- Job: hold one end of a slide tube above a shelf, and stop the bridge that slides along it.
- Datum: the shelf's top face, and the axis of a tapped M4 post under a 4.5 mm hole in the 2 mm shelf.
- The tube is 6 mm across. Its axis is 12 mm above the shelf and passes 14 mm to one side of the post's axis.
- The bridge must stop when its end face is 4 mm short of the post's axis, measured along the tube.
- A machine has one such place at its front and one at its rear, mirrored. One piece should serve both.
- The tube must not creep, and must come out for service.
- Load: 0.5 N of spring push at the stop, plus knocks from a 0.1 kg bridge at 70 mm/s.
- 40 a year, indoors, without moulds.

The loads are tiny, so printed PETG is enough, and a slit clamp holds the tube without marking it.

The body is 8 mm long along the tube and centred on the post, which puts its face exactly 4 mm before the post's axis. Both faces are alike, so the same piece turned round fits the other side.

The bore is drilled to 6.1 mm after printing. A 1.6 mm slit runs from its centre to the top, and a 3.4 mm cross hole takes the pinch screw 7 mm above the tube's axis, clear of the bore by 2.2 mm. The jaws are 2.45 mm thick beside the tube. The piece is printed lying on its side, so that they bend along the layers and not across them.

A 4 mm thick foot reaches sideways to a 4.5 mm hole over the post.

The part in CadQuery (millimetres):

```python
"""Stop clamp. The origin lies on the shelf's top face, under the tube's axis, which runs along x; the post's axis is at y = 14."""

import cadquery as cq

SHEET = 2
CLEAR = {2: 2.4, 3: 3.4, 4: 4.5, 5: 5.5, 8: 9}  # clearance holes by thread
DECK_TOP = 50
SHELF_POSTS = [(75, 67), (179, 70)]
TUBE_Y = 56
TUBE_Z = 64
CLAMP_T = 8
CLAMP_W = 11
CLAMP_H = 24
CLAMP_FOOT = 4
CLAMP_PINCH = 19
CLAMP_BORE, CLAMP_SLIT, CLAMP_AXIS = 6.1, 1.6, TUBE_Z - DECK_TOP - SHEET

foot_y = SHELF_POSTS[1][1] - TUBE_Y

foot = (
    cq.Workplane("XY")
    .moveTo(-CLAMP_T / 2, 0)
    .lineTo(CLAMP_T / 2, 0)
    .lineTo(CLAMP_T / 2, foot_y)
    .threePointArc((0, foot_y + CLAMP_T / 2), (-CLAMP_T / 2, foot_y))
    .close()
    .moveTo(0, foot_y)
    .circle(CLEAR[4] / 2)
    .extrude(CLAMP_FOOT)
)
bore = cq.Workplane("YZ", origin=(0, 0, CLAMP_AXIS)).circle(CLAMP_BORE / 2).extrude(CLAMP_T, both=True)
slit = cq.Workplane("XY", origin=(0, 0, CLAMP_AXIS)).rect(CLAMP_T, CLAMP_SLIT).extrude(CLAMP_H - CLAMP_AXIS)
pinch = cq.Workplane("XZ", origin=(0, 0, CLAMP_PINCH)).circle(CLEAR[3] / 2).extrude(CLAMP_W, both=True)

clamp = (
    cq.Workplane("XY")
    .box(CLAMP_T, CLAMP_W, CLAMP_H, centered=(True, True, False))
    .faces(">Z")
    .edges("|X")
    .chamfer(1.5)
    .union(foot)
    .cut(bore)
    .cut(slit)
    .cut(pinch)
)

result = clamp
```
